Design the large pulley of a reduction stage in a robot arm: 90 teeth, HTD 3M, for a 15 mm belt. The motor's pinion has flanges on both sides.

z = 0 is the face of the shaft's flange, which the pulley bolts against from below. The flange is 28 mm in diameter and 4.5 mm thick, with four M3 threads right through, on a 20 mm circle. A 10 mm spigot reaches 3 mm below it. No screw may come out at the flange's top: a fixed part runs close above.

The belt's middle is at z = 6. The arm's floor lies at z = −4.5, and a bracket at z = 16. From that bracket a fixed bearing boss, 68 mm in diameter, hangs down to z = 5.5. The belt pulls 100 N at peak, at up to 980 rpm. The belt must slip on sideways. 800 a year.

The belt plane and the bearing boss want the same space, so the pulley is a cup: a toothed rim round the boss, on a thin web below it.

It is turned from 6061 toothed bar, gripped by its teeth, then drilled and hard anodised against belt wear. The bore is plugged in the bath: a 0.03 mm layer would narrow it by as much, and it has only 0.02 mm of play on the spigot. Buying the teeth in the bar saves cutting them.

The rim runs from z = −3 to 15. That gives the belt 1.5 mm at each edge and the floor 1.5 mm of air. The 74 mm recess clears the boss by 3 mm and leaves 4.3 mm of metal under the teeth. There are no flanges, since the pinion guides the belt, and the lower edge is chamfered 1 mm to let it on.

The web is 3 mm thick and centred on the spigot. Four countersunk M3 × 6 screws end inside the flange. Peak torque is 100 × 0.043 = 4.3 N m, or 4.3 / 0.010 / 4 = 108 N a screw.

CAD program (CadQuery, mm):

```python
"""Idler pulley."""

import math
import cadquery as cq

FIT = 0.02  # clearance of a pilot, taken off the shaft
LEAD_IN = 0.5
CLEAR = {3: 3.4, 4: 4.5, 5: 5.5, 6: 6.6, 8: 9}


def polar(r, count, first=0, centre=(0, 0)):
    angles = [math.radians(first + 360 * k / count) for k in range(count)]
    return [(centre[0] + r * math.cos(a), centre[1] + r * math.sin(a)) for a in angles]


def tangents(outline):
    """The straight runs of an outline, from each circle to the next."""
    runs = []
    for (x0, y0, r0), (x1, y1, r1) in zip(outline, outline[1:] + outline[:1]):
        a = math.atan2(y1 - y0, x1 - x0) - math.acos((r0 - r1) / math.hypot(x1 - x0, y1 - y0))
        runs.append(((x0 + r0 * math.cos(a), y0 + r0 * math.sin(a)), (x1 + r1 * math.cos(a), y1 + r1 * math.sin(a))))
    return runs


def wire_of(outline, z):
    runs, edges = tangents(outline), []
    for (start, end), (following, _) in zip(runs, runs[1:] + runs[:1]):
        start, end, following = (cq.Vector(x, y, z) for x, y in (start, end, following))
        edges.append(cq.Edge.makeLine(start, end))
        edges.append(cq.Edge.makeTangentArc(end, end - start, following))
    return cq.Wire.assembleEdges(edges)


IDLER_BORE = 10

# A round belt tooth: pitch; the belt's land, from its cord; depth and radius of the pulley's groove, and the radius at its mouth
TOOTH_PITCH, TOOTH_LAND = 3, 0.38
GROOVE_DEPTH, GROOVE_R, MOUTH_R = 1.28, 0.92, 0.3


def pitch_r(teeth):
    return teeth * TOOTH_PITCH / (2 * math.pi)


def tip_r(teeth):
    return pitch_r(teeth) - TOOTH_LAND


def toothed(teeth):
    """The outline of a pulley, whose grooves the belt's teeth fill from flank to flank."""
    tip = tip_r(teeth)
    side = math.degrees(math.asin((GROOVE_R + MOUTH_R + FIT) / (tip - MOUTH_R)))
    grooves = zip(polar(tip - MOUTH_R, teeth, -side), polar(tip - GROOVE_DEPTH + GROOVE_R, teeth), polar(tip - MOUTH_R, teeth, side))
    return [(x, y, r) for groove in grooves for (x, y), r in zip(groove, (MOUTH_R, -GROOVE_R, MOUTH_R))]


IDLER_PULLEY_TEETH = 90
BELT_LEAD_IN = 1
IDLER_SCREWS = polar(10, 4, 45)
IDLER_PULLEY_W, IDLER_PULLEY_WEB, IDLER_PULLEY_RECESS = 18, 3, 74
IDLER_SCREW_SINK = 6.8


def idler_pulley_profile():
    """The turned profile; its outer chamfers run on past the tips of the teeth."""
    tip, top, bore = tip_r(IDLER_PULLEY_TEETH), IDLER_PULLEY_W - IDLER_PULLEY_WEB, IDLER_BORE / 2
    bottom, recess, outside = -IDLER_PULLEY_WEB, IDLER_PULLEY_RECESS / 2, tip + LEAD_IN
    return [
        (bore + 0.3, bottom),
        (tip - BELT_LEAD_IN, bottom),
        (outside, bottom + BELT_LEAD_IN + LEAD_IN),
        (outside, top - 2 * LEAD_IN),
        (tip - LEAD_IN, top),
        (recess + LEAD_IN, top),
        (recess, top - LEAD_IN),
        (recess, 0),
        (bore + LEAD_IN, 0),
        (bore, -LEAD_IN),
        (bore, bottom + 0.3),
    ]


# A pulley that is turned from toothed bar
bar = cq.Workplane(obj=cq.Solid.extrudeLinear(
    wire_of(toothed(IDLER_PULLEY_TEETH), -IDLER_PULLEY_WEB), [], cq.Vector(0, 0, IDLER_PULLEY_W)))
pulley = (
    cq.Workplane("XZ")
    .polyline(idler_pulley_profile())
    .close()
    .revolve(360, (0, 0), (0, 1))
    .intersect(bar)
)

# Countersunk screw holes, drilled from below
underside = cq.Plane(origin=(0, 0, -IDLER_PULLEY_WEB), xDir=(1, 0, 0), normal=(0, 0, -1))
result = (
    cq.Workplane(underside)
    .add(pulley.val())
    .pushPoints(IDLER_SCREWS)
    .cskHole(CLEAR[3], IDLER_SCREW_SINK, 90)
)
```
